Shell of a take-out robot's body; it also carries the swing cylinder. 300 a year, oily shop air. From the post's foot: x right, y back, z up, in mm.

- Housing face, y −24: M6 threads at (x, z) (30, 296), (58, 284); M6 clamp screws at (−26, 226), (−26, 264); 56 boss at (40, 245), running forward.
- Cylinder stud: 11 spigot at (47, 513); 630 N along the cylinder, which leans up to 24° from vertical, its lower end to the right; acting at y −52.
- Top, z 530: manifold, M4 at (x, y) (−66, −8), (−66, 20), (56, −8), (36, 20); board carrier, M4 at (−44, 44), (18, 44); 22 grommet at (48, 47).
- Right, x 77: air unit, M4 at (y, z) (19, 419), (56, 419); key access at (0, 286).
- Left, x −77: power supply, M3 at (6, 346.5), (6, 401.5); earth, M4 at (6, 462); tube clip, M4 at (0, 516).
- Removable rear cover: M4 both sides, y 42, z 295, 324, 497.
- Electrics inside give off heat.

The cylinder decides the sheet: 630 N acting 24 mm ahead of the front face puts 15 N m into it. I use 4 mm S235, laser-cut and bent. The stud sits 17 mm below the top, close to the roof's fold, which stiffens the sheet there. Its hole ends only 3.5 mm from the start of that bend and would be pulled out of round, so it is laser-cut at 8 mm and, after bending, drilled to 10.8 mm and reamed to 11 mm. The same 4 mm holds M4 threads of more than five turns, so manifold, air unit and clip need no nuts.

Three folds make front, two walls and roof; the back stays open for the cover. The roof ends 0.5 mm short of the walls, so it folds in freely. The boss needs a 56.4 mm hole that reaches almost to the right-hand bend, so I open it through the bend with a 44 mm high cut. Seven slots, 1.5 mm wide, let heat out at the front. The lower rear corner is cut back at 18°.

The model, in build123d:

```python
"""Frame."""

from math import radians, tan
from build123d import *

CLEAR = {3: 3.4, 4: 4.5, 5: 5.5, 6: 6.6, 8: 8.5, 10: 11}
GUIDE_Z = 286
FRAME_W, FRAME_FRONT, FRAME_BACK, FRAME_BOTTOM, FRAME_TOP = 154, -28, 63, 205, 530
FRAME_T, FRAME_R, FRAME_RELIEF = 4, 4, 2
FRAME_KNEE, FRAME_SLANT = 318, 18  # height and angle of the cut-back rear corner
FRAME_NOTCH = (-25, -15, 216)  # from x, to x, up to z
FRAME_WINDOW = (66, 12, 302, 332)  # from x on the front, to y on the side, from z, to z
VENT_COUNT, VENT_W, VENT_PITCH, VENT_Z, VENT_LEFT, VENT_RIGHT = 7, 1.5, 4.8, 479, -36, -9
KEY_HOLE = 6.5
AXIS_X, AXIS_Z = 40, 245
HOUSING_FRONT = FRAME_FRONT + FRAME_T
BOSS_HOLE = 56.4
BOSS_RELIEF_H, BOSS_RELIEF_Y = 44, -12  # the frame's hole runs out through the bend
CLAMP_SCREWS = [(-26, 226), (-26, 264)]
FRAME_SCREWS = [(30, 296), (58, 284)]
COVER_SCREW_Y, COVER_SCREW_Z = 42, (295, 324, 497)
CARRIER_SCREWS = [(-44, 44), (18, 44)]
SUPPLY_Y = 6
SUPPLY_Z = 374
SUPPLY_SCREWS = 55
EARTH_Y, EARTH_Z = 6, 462  # the frame's earth stud
GROMMET_AT = (48, 47)
GROMMET_HOLE = 22
CLIP_AT = (-88, -18, 516)
CLIP_SCREW_Y = 0
BRACKET_SCREW_Y = (19, 56)
BRACKET_SCREW_Z = 419
MANIFOLD_SCREWS = [(-66, -8), (-66, 20), (56, -8), (36, 20)]
PIVOT_X = 47
PIVOT_Z = 513
STUD_SPIGOT_D = 11
XP = (1, 0, 0)
XN = (-1, 0, 0)
YP = (0, 1, 0)
YN = (0, -1, 0)
ZP = (0, 0, 1)
DOWN = (Align.CENTER, Align.CENTER, Align.MAX)


def on(point, out, across=None):
    """A place on a face, with Z out of it."""
    return Plane(origin=point, z_dir=out, x_dir=across or (YP if out[0] else XP)).location


def front(y):
    return Plane.XZ.offset(-y)


def side(x):
    return Plane.YZ.offset(x)


def block(x, y, z, mode=Mode.ADD):
    """A box between pairs of coordinates."""
    with Locations((min(x), min(y), min(z))):
        Box(abs(x[1] - x[0]), abs(y[1] - y[0]), abs(z[1] - z[0]), align=Align.MIN, mode=mode)


def drill(d, depth, out, *points):
    with Locations(*[on(p, out) for p in points]):
        Cylinder(d / 2, depth, align=DOWN, mode=Mode.SUBTRACT)


def nearest(sketch, *points):
    return [sketch.vertices().sort_by_distance((*p, 0))[0] for p in points]


FRAME_OUT_R = FRAME_R + FRAME_T
FRAME_FOOT_Y = FRAME_BACK - (FRAME_KNEE - FRAME_BOTTOM) * tan(radians(FRAME_SLANT))
FRAME_TOP_HALF = FRAME_W / 2 - FRAME_T - 0.5
VENTS = [VENT_Z + i * VENT_PITCH for i in range(VENT_COUNT)]
FRAME_FRONT_HOLES = [(x, z, CLEAR[6]) for x, z in CLAMP_SCREWS + FRAME_SCREWS] + [(AXIS_X, AXIS_Z, BOSS_HOLE)]
FRAME_RIGHT_HOLES = [(COVER_SCREW_Y, z, CLEAR[4]) for z in COVER_SCREW_Z] + [(0, GUIDE_Z, KEY_HOLE)]
FRAME_LEFT_HOLES = ([(COVER_SCREW_Y, z, CLEAR[4]) for z in COVER_SCREW_Z]
                    + [(SUPPLY_Y, SUPPLY_Z + s * SUPPLY_SCREWS / 2, CLEAR[3]) for s in (-1, 1)] + [(EARTH_Y, EARTH_Z, CLEAR[4])])
FRAME_ROOF_HOLES = [(x, y, CLEAR[4]) for x, y in CARRIER_SCREWS] + [(*GROMMET_AT, GROMMET_HOLE)]
FRAME_THREADS = ([((FRAME_W / 2, y, BRACKET_SCREW_Z), XP) for y in BRACKET_SCREW_Y] + [((-FRAME_W / 2, CLIP_SCREW_Y, CLIP_AT[2]), XN)]
                 + [((x, y, FRAME_TOP), ZP) for x, y in MANIFOLD_SCREWS])

half, flat_y = FRAME_W / 2, FRAME_FRONT + FRAME_OUT_R + FRAME_RELIEF
bend_top, bend_half = FRAME_TOP - FRAME_OUT_R - FRAME_RELIEF, half - FRAME_OUT_R - FRAME_RELIEF
with BuildPart() as frame:
    with BuildSketch(Plane.XY.offset(FRAME_BOTTOM)) as channel:
        with Locations((0, FRAME_FRONT)):
            Rectangle(FRAME_W, FRAME_BACK - FRAME_FRONT, align=(Align.CENTER, Align.MIN))
        with Locations((0, HOUSING_FRONT)):
            Rectangle(FRAME_W - 2 * FRAME_T, FRAME_BACK - FRAME_FRONT, align=(Align.CENTER, Align.MIN), mode=Mode.SUBTRACT)
        fillet(channel.vertices().group_by(Axis.Y)[1], FRAME_R)
        fillet(channel.vertices().group_by(Axis.Y)[0], FRAME_OUT_R)
    extrude(amount=FRAME_TOP - FRAME_BOTTOM)
    block((FRAME_OUT_R - half, half - FRAME_OUT_R), (FRAME_FRONT, HOUSING_FRONT), (bend_top, FRAME_TOP), Mode.SUBTRACT)
    with BuildSketch(side(-bend_half)) as roof:
        Polygon((FRAME_FRONT, bend_top), (HOUSING_FRONT, bend_top), (HOUSING_FRONT, FRAME_TOP - FRAME_T), (flat_y, FRAME_TOP - FRAME_T),
                (flat_y, FRAME_TOP), (FRAME_FRONT, FRAME_TOP), align=None)
        fillet(nearest(roof, (HOUSING_FRONT, FRAME_TOP - FRAME_T)), FRAME_R)
        fillet(nearest(roof, (FRAME_FRONT, FRAME_TOP)), FRAME_OUT_R)
    extrude(amount=2 * bend_half)
    block((-FRAME_TOP_HALF, FRAME_TOP_HALF), (flat_y, FRAME_BACK), (FRAME_TOP - FRAME_T, FRAME_TOP))
    with BuildSketch(Plane.YZ):
        Polygon((FRAME_FOOT_Y, FRAME_BOTTOM), (FRAME_BACK, FRAME_BOTTOM), (FRAME_BACK, FRAME_KNEE), align=None)
    extrude(amount=half, both=True, mode=Mode.SUBTRACT)
    block(FRAME_NOTCH[:2], (FRAME_FRONT, HOUSING_FRONT), (FRAME_BOTTOM, FRAME_NOTCH[2]), Mode.SUBTRACT)
    block((FRAME_WINDOW[0], half), (FRAME_FRONT, FRAME_WINDOW[1]), FRAME_WINDOW[2:], Mode.SUBTRACT)
    block((AXIS_X, half), (FRAME_FRONT, BOSS_RELIEF_Y), (AXIS_Z - BOSS_RELIEF_H / 2, AXIS_Z + BOSS_RELIEF_H / 2), Mode.SUBTRACT)
    with BuildSketch(front(FRAME_FRONT)):
        with Locations(*[((VENT_LEFT + VENT_RIGHT) / 2, z) for z in VENTS]):
            SlotOverall(VENT_RIGHT - VENT_LEFT, VENT_W)
    extrude(amount=-FRAME_T, mode=Mode.SUBTRACT)
    for x, z, d in FRAME_FRONT_HOLES + [(PIVOT_X, PIVOT_Z, STUD_SPIGOT_D)]:
        drill(d, FRAME_T, YN, (x, FRAME_FRONT, z))
    for y, z, d in FRAME_RIGHT_HOLES:
        drill(d, FRAME_T, XP, (half, y, z))
    for y, z, d in FRAME_LEFT_HOLES:
        drill(d, FRAME_T, XN, (-half, y, z))
    for point, out in FRAME_THREADS:
        drill(4, FRAME_T, out, point)
    for x, y, d in FRAME_ROOF_HOLES:
        drill(d, FRAME_T, ZP, (x, y, FRAME_TOP))

result = frame.part
```
